This piece takes a model servo's torque, 1.96 N m at stall, from the last pinion to the horn, which adds 98 N sideways. Datum: its axis, at the lower bearing's underside; heights up. The lower bearing, 6×12×4, sits on a fixed spigot, so its outer ring turns with this piece. The upper one, 6×10×3, from 8.7 up, is fixed in the case. An O-ring, 5.8×1, runs at 12.4. The horn needs a straight 25-tooth spline, 5.9 across, from 13.6 to 17.6, and an M3 screw. The pinion: 10 teeth, module 0.5, shift +0.5, 10.9 away, 1.5 to 6.3 up; ratio 3.3. On its axis a 15 mm wheel turns from 6.3 to 8.5. The room is 17.55 across up to 6.1. Above that, case ledges must stop the travel at 95° each way. A sensor coupler, 4.5×3.24×2.6, its ends rounded to 1.62 radius and cut flat at the tips, enters from below at 4.2. No water may pass. 50,000 a year.

Ratio and pinion give 33 teeth and a 17.2 mm wheel, which leaves 0.17 mm to the room's wall. The tooth force is about 234 N, so I make the wheel 4.3 mm thick in 7075-T6 and expect under 400 MPa at the roots, against a yield of 500. Turning from bar keeps journal, recess and wheel true to each other; then it is milled, hobbed, splined and anodised.

The lower bearing sits in a recess inside the wheel, with a skirt round it, which saves 2.5 mm of height. The shoulder above is 6.5 mm across, because the neighbouring wheel comes within 3.4 mm of the axis. The stop is a lug 3 mm wide, milled from the solid and blended into the shoulder; a pressed pin would have only 1.5 mm of rim.

A 5.1 mm neck lets the broach run out. It carries 85 MPa of shear at stall. The M3 hole ends 2.8 mm above the coupler's slot, so no water passes.

The part in build123d (millimetres):

```python
"""Output gear. Its z = 0 is the wheel's underside."""

from collections import namedtuple
from math import acos, cos, degrees, radians, sin, tan
from build123d import *

HEIGHT = 39.5
DECK_Z = 22.5
LEAD_IN = 0.2
Mesh = namedtuple("Mesh", "module pinion wheel centres shift topping backlash")
Gear = namedtuple("Gear", "module teeth shift topping backlash")
PRESSURE_ANGLE = 20
MESH_4 = Mesh(0.5, 10, 33, 10.9, 0.5, 0.1, 0.015)


def involute(angle):
    return tan(angle) - angle


def wheel_of(mesh):
    """Its shift is what the centre distance leaves."""
    teeth, pressure = mesh.pinion + mesh.wheel, radians(PRESSURE_ANGLE)
    working = acos(mesh.module * teeth / 2 * cos(pressure) / mesh.centres)
    both = teeth * (involute(working) - involute(pressure)) / (2 * tan(pressure))
    return Gear(mesh.module, mesh.wheel, round(both - mesh.shift, 3), mesh.topping, mesh.backlash)


def tip_d(gear):
    return gear.module * (gear.teeth + 2 * (gear.shift + 1 - gear.topping))


def root_d(gear):
    return gear.module * (gear.teeth + 2 * (gear.shift - 1.25))


WHEEL_1_T, WHEEL_2_T, WHEEL_3_T, OUTPUT_T = 1.0, 1.3, 2.2, 4.3
WHEEL_GAP = 0.3
OUTPUT_GAP = 0.5
TIP_GAP = 0.2
END_PLAY, EDGE = 0.05, 0.1  # the end play is that of each thrust face
BUSH_L = 1.45
BUSH_FLOOR = 0.5
BUSH_Z = DECK_Z + BUSH_FLOOR
GEAR_1_Z = BUSH_Z + BUSH_L + END_PLAY
GEAR_2_Z = GEAR_1_Z + WHEEL_1_T + WHEEL_GAP
OUTPUT_Z = GEAR_2_Z + WHEEL_2_T + WHEEL_GAP
WHEEL_3_Z = OUTPUT_Z + OUTPUT_T + OUTPUT_GAP
TRAIN_TOP = WHEEL_3_Z + WHEEL_3_T
SPLINE_TEETH, SPLINE_D, SPLINE_ROOT_D, SPLINE_LAND, SPLINE_GROOVE = 25, 5.9, 5.2, 0.18, 0.1
SPLINE_Z, SPLINE_TOP, SPLINE_BEVEL = HEIGHT, 43.5, 0.45
NECK_D, NECK_W, NOSE_D, NOSE_L = 5.1, 0.4, 5.6, 0.35  # the broach's run-out, and the journal's lead-in for the O-ring
HORN_THREAD, HORN_PITCH, HORN_DEPTH, HORN_DRILL_DEPTH, HORN_SINK_D, HORN_SINK_ANGLE = 3, 0.5, 6, 7.5, 4.0, 120
UPPER_BEARING, LOWER_BEARING = (6, 10, 3), (6, 12, 4)  # MR106ZZ and MR126ZZ
RECESS_PRESS = 0.01
UPPER_BEARING_Z = TRAIN_TOP + TIP_GAP
LOWER_BEARING_Z = GEAR_2_Z + EDGE
SHOULDER_Z = UPPER_BEARING_Z - 2 * END_PLAY
SHAFT_PLAY = 0.01
SHOULDER_D = 6.5
SKIRT_D = 14
RELIEF_D = 10.6
RELIEF_H = 0.2
DRIVE_Z = LOWER_BEARING_Z + LOWER_BEARING[2] + RELIEF_H
LUG_R = 7.3
LUG_W = 3.0
LUG_H = 2.6
LUG_FILLET = 2.6
DRIVE_W = 3.2
DRIVE_L = 4.8
DRIVE_DEPTH = 2.6


def up(z, x=0):
    return Plane((x, 0, z))


def polar(radius, angle):
    return radius * cos(radians(angle)), radius * sin(radians(angle))


def half_section(*corners):
    """The section of a turned piece, from (diameter, z) corners."""
    with BuildSketch(Plane.XZ) as section:
        with BuildLine():
            Polyline(*[(d / 2, z) for d, z in corners], close=True)
        make_face()
    return section.sketch


def half_tooth(gear, radius):
    """Half the angle that an involute tooth takes up at this radius."""
    pressure = radians(PRESSURE_ANGLE)
    roll = acos(min(1, gear.module * gear.teeth / 2 * cos(pressure) / radius))
    at_pitch = (2 * gear.shift * tan(pressure) - gear.backlash / gear.module) / gear.teeth
    return 90 / gear.teeth + degrees(at_pitch + involute(pressure) - involute(roll))


def tooth_gaps(gear):
    """All that the hob takes from round a gear; the first tooth points along +x."""
    module, teeth = gear.module, gear.teeth
    root, tip = root_d(gear) / 2, tip_d(gear) / 2 + module / 20
    start = max(root, module * teeth / 2 * cos(radians(PRESSURE_ANGLE)))
    radii = [start + (tip - start) * (k / 4) ** 1.5 for k in range(5)]
    foot, land = half_tooth(gear, root), half_tooth(gear, tip)
    with BuildLine() as tooth:
        for side in (-1, 1):
            Spline(*[polar(r, side * half_tooth(gear, r)) for r in radii])
            if start > root:
                Line(polar(root, side * foot), polar(start, side * foot))
        Line(polar(tip, -land), polar(tip, land))
        ThreePointArc(polar(root, foot), polar(root, 180 / teeth), polar(root, 360 / teeth - foot))
    outline = Wire([edge.rotate(Axis.Z, 360 * k / teeth) for k in range(teeth) for edge in tooth.edges()])
    return Face(Wire.make_circle(tip + module), [outline])


def spline_outline():
    land, groove, half = degrees(SPLINE_LAND / SPLINE_D), degrees(SPLINE_GROOVE / SPLINE_ROOT_D), 180 / SPLINE_TEETH
    tooth = [(SPLINE_ROOT_D, groove - half), (SPLINE_D, -land), (SPLINE_D, land), (SPLINE_ROOT_D, half - groove)]
    return [polar(d / 2, angle + 2 * half * k) for k in range(SPLINE_TEETH) for d, angle in tooth]


gear = wheel_of(MESH_4)
journal, recess = UPPER_BEARING[0] - SHAFT_PLAY, LOWER_BEARING[1] - RECESS_PRESS
skirt, drive, shoulder, spline_z, top = (z - OUTPUT_Z for z in (LOWER_BEARING_Z, DRIVE_Z, SHOULDER_Z, SPLINE_Z, SPLINE_TOP))
seat, neck = drive - RELIEF_H, spline_z - NECK_W
with BuildPart() as output:
    # Wheel with its skirt and recess for the lower bearing, shoulder, journal and neck
    revolve(half_section((0, drive), (RELIEF_D, drive), (RELIEF_D, seat), (recess, seat), (recess, skirt + LEAD_IN), (recess + 2 * LEAD_IN, skirt),
                         (SKIRT_D - 2 * EDGE, skirt), (SKIRT_D, skirt + EDGE), (SKIRT_D, 0), (tip_d(gear) - 2 * EDGE, 0), (tip_d(gear), EDGE),
                         (tip_d(gear), OUTPUT_T - LEAD_IN), (tip_d(gear) - 2 * LEAD_IN, OUTPUT_T), (SHOULDER_D, OUTPUT_T),
                         (SHOULDER_D, shoulder), (journal, shoulder), (journal, neck - NOSE_L), (NOSE_D, neck),
                         (NECK_D, neck), (NECK_D, spline_z), (0, spline_z)).faces())
    extrude(tooth_gaps(gear), amount=OUTPUT_T, dir=(0, 0, 1), mode=Mode.SUBTRACT)
    # Stop lug
    with BuildSketch(up(OUTPUT_T)) as lug:
        Rectangle(LUG_R + 1, LUG_W, align=(Align.MIN, Align.CENTER))
        Circle(LUG_R, mode=Mode.INTERSECT)
        Circle(SHOULDER_D / 2)
        fillet(lug.vertices().filter_by_position(Axis.X, 0, SHOULDER_D / 2), LUG_FILLET)
    extrude(amount=LUG_H)
    # Spline, with its bevelled end
    with BuildSketch(up(spline_z)):
        Polygon(*spline_outline(), align=None)
    extrude(amount=top - spline_z)
    revolve(half_section((SPLINE_D - 2 * SPLINE_BEVEL, top), (journal, top), (journal, top - SPLINE_BEVEL - (journal - SPLINE_D) / 2)).faces(), mode=Mode.SUBTRACT)
    # Thread for the horn screw, blind so that no water passes
    core, sink = HORN_THREAD - HORN_PITCH, (HORN_SINK_D - HORN_THREAD) / 2 / tan(radians(HORN_SINK_ANGLE / 2))
    revolve(half_section((0, top), (HORN_SINK_D, top), (HORN_THREAD, top - sink), (HORN_THREAD, top - HORN_DEPTH),
                         (core, top - HORN_DEPTH), (core, top - HORN_DRILL_DEPTH),
                         (0, top - HORN_DRILL_DEPTH - core / 2 / tan(radians(70)))).faces(), mode=Mode.SUBTRACT)
    # Slot for the coupler
    with BuildSketch(up(drive)):
        SlotOverall(DRIVE_L, DRIVE_W)
    extrude(amount=DRIVE_DEPTH, mode=Mode.SUBTRACT)

result = output.part
```
